Above a robot's scanning slit, a cover panel is needed that also carries a cable well and two stair sensors, under 1 kg in all. Coordinates are x right, y forward, from the robot's centre. The panel's underside lies at the slit's upper edge. The surrounding cover's inner face is 3.8 mm inside a 480 x 500 mm outline with 190 mm corners, and the slit's rear wall has its front face at y = −178.

Four hexagon posts, 22 mm across corners, pass through at (±126, ±76). The panel hangs from M5 spacers at (±120, ±118). The well stands on top, with M4 screws at (±80, 51) and (±80, −59).

Each sensor bracket has its datum at (±60, 164), turned 10° outward, with two M4 screws 20 mm apart and 13 mm behind it. The beam, 20 mm wide and 9 mm high, dips 20° and crosses the panel's top 50 mm ahead of the datum. Yearly need: 300, for indoor use.

A flat panel does the whole job, so it is laser cut from 2 mm aluminium and powder coated, with no folds. Its outline is drawn 6 mm inside the body's, which leaves about 2 mm to the cover all round. The rear edge stops at y = −174, 4 mm ahead of the slit's wall.

The post holes are 24 mm, 1 mm clear of the hexagon's corners, so the posts carry their load past the panel and not into it. Spacers, well and sensor brackets get plain clearance holes: 5.5 mm for M5 and 4.5 mm for M4.

Each beam needs a window. At 20° a 9 mm high beam covers 9/sin 20° = 26 mm of the surface, and the sheet's thickness adds 5.5 mm. The window is 28 x 46 mm, turned with the bracket and centred 51 mm ahead of its datum, so the beam has room on every side.

The part in build123d (millimetres):

```python
"""Slit ceiling."""

import math
from build123d import *

WIDTH, LENGTH, CORNER = 480, 500, 190
WALL = 3  # of the surrounding cover, which is ABS; the panel itself is THIN
SLIT_END_Y = -180
WELL_Y = -4
WELL_SCREW_X, WELL_SCREW_Y = 80, 55
CASTER_X = 126
THIN = 2
FOOT_HOLE = 13
POST_X = CASTER_X
POST_Y = 76
POST_HOLE_D = 24
HANGER_X = 120
HANGER_Y = 118
STAIR_AT = (60, 164)
STAIR_TURN = 10
STAIR_WINDOW_W = 28
STAIR_WINDOW_Y = (28, 74)
STAIR_FOOT_X = 10
CLEAR = {3: 3.4, 4: 4.5, 5: 5.5, 6: 6.6, 10: 10.5}
FRONT = (0, 1, 0)
CUT = Mode.SUBTRACT


def pair(x, y):
    return [(x, y), (-x, y)]


def quad(x, y, about=(0, 0)):
    return [(about[0] + i * x, about[1] + j * y) for i, j in ((1, 1), (-1, 1), (-1, -1), (1, -1))]


def seen_from(place, points):
    """Points of a piece, in the plan of the robot."""
    return [tuple((place * Pos(*p)).position)[:2] for p in points]


def plan(offset):
    """The body's outline, grown by offset."""
    with BuildSketch() as sketch:
        RectangleRounded(WIDTH + 2 * offset, LENGTH + 2 * offset, CORNER + offset)
    return sketch.sketch


def holes(points, d, plane=Plane.XY):
    with BuildSketch(plane) as sketch:
        with Locations(*points):
            Circle(d / 2)
    return sketch.sketch


STAIR_BRACKETS = [Location((x, y, 0), -math.copysign(STAIR_TURN, x)) for x, y in pair(*STAIR_AT)]
STAIR_FOOT_HOLES = pair(STAIR_FOOT_X, -FOOT_HOLE)
STAIR_SCREWS = [p for place in STAIR_BRACKETS for p in seen_from(place, STAIR_FOOT_HOLES)]
POSTS = quad(POST_X, POST_Y)
HANGERS = quad(HANGER_X, HANGER_Y)
WELL_SCREWS = quad(WELL_SCREW_X, WELL_SCREW_Y, (0, WELL_Y))

with BuildPart() as part:
    with BuildSketch():
        add(plan(-2 * WALL))
        split(bisect_by=Plane((0, SLIT_END_Y + 6, 0), z_dir=FRONT))
        add(holes(POSTS, POST_HOLE_D), mode=CUT)
        add(holes(HANGERS, CLEAR[5]), mode=CUT)
        add(holes(WELL_SCREWS + STAIR_SCREWS, CLEAR[4]), mode=CUT)
        near, far = STAIR_WINDOW_Y
        with Locations(*[place * Pos(0, (near + far) / 2) for place in STAIR_BRACKETS]):  # the stair sensors' beams pass here
            RectangleRounded(STAIR_WINDOW_W, far - near, 4, mode=CUT)
    extrude(amount=THIN)

result = part.part
```
